Each drum shaft in the lower bays of a robotic hand's drive stack needs a bearing beyond its drum. Please design the post that holds it.

Take z = 0 as the top of the frame below, and y = 0 as the plane that the drum side must not cross. The frame above has its underside at z = 48.5. The frames are printed, 3.5 mm thick, and may be recessed 1 mm. Two pan heads, 5.5 mm across and 2.4 high, hang from the upper frame at x = ±8, y = 4.25.

The 4 mm shaft runs along y at x = 0, z = 31 and ends at about y = 7. Its bearing is an F684ZZ: 9 mm ring, flange 10.3 × 1, 4 mm wide in all. Stay within x = ±12.5 and y = 10.

At stall the tendon pulls the bearing upward with up to 86 N. Quantity: 45 a year.

The load is mostly upward, so I need a plain upright that is well held at its foot. It is printed in ABS, and its bearing seat is reamed.

The body is 18 × 6 mm. Beside the bearing 4.5 mm of wall remains on each side, so 86 N gives 86 / (2 × 4.5 × 6) = 1.6 MPa of tension. The ring sits in the outer 3 mm of the body and the flange outside it, so the balls carry the pull at y = 5, 2 mm off the body's middle, which adds 86 × 2 / (2 × 4.5 × 6² / 6) = 3.2 MPa of bending. The 4.8 MPa in all is still little for printed ABS. The seat is 8.93 mm, a press for the 9 mm ring, with a 0.3 mm lead-in. The bearing goes in from outside until its flange rests on the face at y = 6.

The foot widens to 23 × 8.5 mm and sits 1 mm deep in the frame, which keeps the post from twisting. Two thread-forming screws from below, 16 mm apart, take about 43 N each.

The top stops 0.2 mm under the next frame, so the post never props the stack. Two 5.9 mm holes in its head take the hanging screw heads with 0.2 mm a side, and these steady it sideways.

The model, in FreeCAD:

```python
"""Post."""

import math
import FreeCAD as App
import Part
from FreeCAD import Vector

PLATE_T = 3.5
LAYER_PITCH = 52
POCKET = 1  # depth of the foot's seat in the frame
FIT = 0.2  # play a side between printed pieces
NUB_H = 3
PILOT = 2.3  # for 2.9 mm thread-forming screws
PILOT_DEPTH = 8.5
HEAD_ROOM_D = 5.9
SHAFT_H = 31
BEARING_SEAT = 8.93  # a press in ABS, up to the flange
LEAD_IN = 0.3
POST_W = 18
POST_T = 6
POST_FOOT = (23, 8.5, 8)  # width, thickness, height
POST_SCREWS = 16


def seat_mouths(part):
    """The edges of a piece's bearing seats."""
    return [e for e in part.Edges if isinstance(e.Curve, Part.Circle) and math.isclose(e.Curve.Radius, BEARING_SEAT / 2)]


def post(bay):
    """An outboard bearing post from frame to frame; its inner face lies on y = 0."""
    width, thick, high = POST_FOOT
    top = bay - PLATE_T - FIT
    part = Part.makeBox(POST_W, POST_T, top, Vector(-POST_W / 2, 0, 0))
    foot = Part.makeBox(width, thick, high + POCKET, Vector(-width / 2, 0, -POCKET))
    head = Part.makeBox(width, thick, high, Vector(-width / 2, 0, top - high))
    part = part.multiFuse([foot, head]).removeSplitter()
    part = part.makeChamfer(0.4, [e for e in part.Edges if abs(e.CenterOfMass.z + POCKET) < 1e-4])
    part = part.cut(Part.makeCylinder(BEARING_SEAT / 2, POST_T + 2, Vector(0, -1, SHAFT_H), Vector(0, 1, 0)))
    part = part.makeChamfer(LEAD_IN, seat_mouths(part))
    for x in (-POST_SCREWS / 2, POST_SCREWS / 2):
        part = part.cut(Part.makeCylinder(PILOT / 2, PILOT_DEPTH - 0.5, Vector(x, thick / 2, -POCKET)))
    return part


result = post(LAYER_PITCH)
for x in (-POST_SCREWS / 2, POST_SCREWS / 2):  # the screw heads of the layer above steady its head
    base = Vector(x, POST_FOOT[1] / 2, LAYER_PITCH - PLATE_T - NUB_H)
    result = result.cut(Part.makeCylinder(HEAD_ROOM_D / 2, NUB_H, base))

Part.show(result)
```
